Close the top of a robot's electronics box against hose jets. The cover comes off when a dealer services the electronics.

From the box's centre:
- Flange: 332 × 172 mm outside, corners rounded to 16 mm, opening 296 × 136 mm.
- Ten M4 nuts on the flange, at x = ±45 and ±135 with y = ±79, and at x = ±159 with y = 0. Their heads are 7.9 mm across and stand 2 mm high.
- A 3 mm foam gasket covers the flange and must end up 2 mm thick.
- Cables cross above; stay within 7 mm of the flange's top face, screw heads included.
- No load but the gasket's push and handling. Wet air, some heat.
- 200 a year.

Nothing here asks for more than a flat plate. It is laser-cut from 5052-H32, which needs no coat inside the hull, and there is no fold or weld to pull the sealing face out of flat.

The plate matches the flange's outline, 332 × 172 mm with 16 mm corners, so the whole gasket is covered and no corner sticks out. Ten 4.5 mm holes give the M4 screws 0.5 mm of play. The lid rests on the nut heads, which set the foam at 2 mm however hard the screws are turned.

Between screws, up to 90 mm apart, only the plate's stiffness keeps the foam pressed. I choose 2 mm; at 1 mm it would bow eight times as far. Its top is then 4 mm above the flange, and a button head adds 2.2 mm, which keeps it under the 7 mm limit.

The part in build123d (millimetres):

```python
"""Box lid. The box's centre lies at x = 70, y = 118, and the lid's underside at z = 0."""

from functools import cache
from build123d import *

SIDES = (-1, 1)
CLEAR = {3: 3.4, 4: 4.5, 5: 5.5, 6: 6.6, 8: 9, 10: 11}


def block(x, y, z, radius=0, mode=Mode.ADD):
    """A box between two values on each axis, with its upright edges rounded."""
    with BuildSketch(Plane.XY.offset(z[0])) as plan:
        with Locations((sum(x) / 2, sum(y) / 2)):
            RectangleRounded(x[1] - x[0], y[1] - y[0], radius) if radius else Rectangle(x[1] - x[0], y[1] - y[0])
    extrude(plan.sketch, amount=z[1] - z[0], mode=mode)


SKIN = 2
BOX_X = (-78, 218)
BOX_Y = (50, 186)
BOX_RIM = 16
BOX_MID = (sum(BOX_X) / 2, sum(BOX_Y) / 2)
BOX_SCREWS = [(BOX_MID[0] + (k - 1.5) * 90, y) for k in range(4) for y in (BOX_Y[0] - 11, BOX_Y[1] + 11)] + [(x + s * 11, BOX_MID[1]) for x, s in zip(BOX_X, SIDES)]


def lid_plate(thickness, hole, frame):
    with BuildPart() as plate:
        with BuildSketch():
            with Locations(BOX_MID):
                RectangleRounded(BOX_X[1] - BOX_X[0] + 2 * (BOX_RIM + SKIN), BOX_Y[1] - BOX_Y[0] + 2 * (BOX_RIM + SKIN), BOX_RIM)
            with Locations(*BOX_SCREWS):
                Circle(hole / 2, mode=Mode.SUBTRACT)
        extrude(amount=thickness)
        if frame:
            block(BOX_X, BOX_Y, (0, thickness), 4, Mode.SUBTRACT)
    return plate.part


@cache
def make_box_lid():
    return lid_plate(SKIN, CLEAR[4], False)


result = make_box_lid()
```
